Second step in the gear train that lifts a toy loader's arms: a worm turns this gear, and it turns the next one. Distances count from the worm's axis, along this gear's axis. The worm has a single start, module 0.5, a 6 mm pitch diameter and a 4.8° lead angle, 10.5 mm away, and makes 30 turns to one of this gear. The driven gear has 38 teeth of module 0.5, shifted by -0.35, lies 12 mm away from 7.5 to 9.5 mm, and turns 3.8 times slower. A fixed 2 mm steel pin carries the gear between case faces at -1.7 and 10.2 mm. A blocked arm loads it with at most about 12 mN m. Greased, indoors, 60,000 a year.

Two meshes lie in different planes, so wheel and pinion become one acetal moulding that runs on the pin. The ratios set 30 teeth for the wheel and 10 for the pinion.

The wheel's teeth are straight. A helical wheel would have to be unscrewed from its mould. With a 4.8° lead and a face of only 2.4 mm, straight teeth still mesh, on a smaller contact patch, and the load is only 12 / 7.5 = 1.6 N.

A 6.5 mm hub bridges to the pinion, which runs from 6.5 to 10 mm and overlaps the next gear at both ends. Ten plain teeth would be undercut, so I shift them by +0.35, which matches the mate. The bore is 2.15 mm, with chamfers at both ends. A collar 0.3 mm high keeps the wheel's face off the case, and the whole gear has 0.4 mm of float.

The part in CadQuery (millimetres):

```python
"""Worm wheel."""

import math
import cadquery as cq

RIB_DRAFT = 0.6
LEAD_IN = 0.3
PRESSURE, SHIFT, BACKLASH, FINE = 20, 0.35, 0.12, 0.5
GEAR_BORE = 2.15
GEAR_COLLAR_D = 4.2
THRUST = 0.3
PINION_TEETH = 10
WORM_WHEEL_TEETH = 30
WORM_WHEEL_FACE = 2.4
WORM_PINION_S = (6.5, 10)


def polar(at, radius, angle):
    return at[0] + radius * math.cos(math.radians(angle)), at[1] + radius * math.sin(math.radians(angle))


def bore(d, low, high):
    """A hole right through, chamfered at both ends."""
    r = d / 2
    return (
        cq.Workplane("XZ")
        .polyline([
            (0, low),
            (r + LEAD_IN, low),
            (r, low + LEAD_IN),
            (r, high - LEAD_IN),
            (r + LEAD_IN, high),
            (0, high),
        ])
        .close()
        .revolve(360, (0, 0), (0, 1))
    )


def gear(teeth, module, shift=0.0, z=0.0):
    """An outline of involute teeth at height z, one of them on +x."""
    pressure, pitch = math.radians(PRESSURE), teeth * module / 2
    base, root, tip = pitch * math.cos(pressure), pitch - module * (1.25 - shift), pitch + module * (shift + (0.85 if shift > 0 else 1))
    start = max(base, root)
    middle = (start + tip) / 2

    def flank(radius, tooth, hand):
        roll = math.acos(min(base / radius, 1))
        half = (math.pi / 2 + 2 * shift * math.tan(pressure) - BACKLASH / 2 / module) / teeth + math.tan(pressure) - pressure - math.tan(roll) + roll
        return polar((0, 0), radius, tooth * 360 / teeth + hand * math.degrees(half))

    outline = cq.Workplane("XY", origin=(0, 0, z)).moveTo(*flank(root, 0, -1))
    for tooth in range(teeth):
        outline = (
            outline.lineTo(*flank(start, tooth, -1))
            .threePointArc(flank(middle, tooth, -1), flank(tip, tooth, -1))
            .lineTo(*flank(tip, tooth, 1))
            .threePointArc(flank(middle, tooth, 1), flank(start, tooth, 1))
            .lineTo(*flank(root, tooth, 1))
        )
        if tooth < teeth - 1:
            outline = outline.lineTo(*flank(root, tooth + 1, -1))
    return outline.close()


hub = (
    cq.Workplane("XY", origin=(0, 0, WORM_WHEEL_FACE / 2))
    .circle(6.5 / 2)
    .extrude(WORM_PINION_S[0] - WORM_WHEEL_FACE / 2, taper=RIB_DRAFT)
)
pinion = gear(PINION_TEETH, FINE, SHIFT, WORM_PINION_S[0]).extrude(WORM_PINION_S[1] - WORM_PINION_S[0])
collar = (
    cq.Workplane("XY", origin=(0, 0, -WORM_WHEEL_FACE / 2))
    .circle(GEAR_COLLAR_D / 2)
    .extrude(-THRUST)
)

wheel = (
    gear(WORM_WHEEL_TEETH, FINE)
    .extrude(WORM_WHEEL_FACE / 2, both=True)
    .union(hub)
    .union(pinion)
    .union(collar)
    .cut(bore(GEAR_BORE, -WORM_WHEEL_FACE / 2 - THRUST, WORM_PINION_S[1]))
)

result = wheel
```
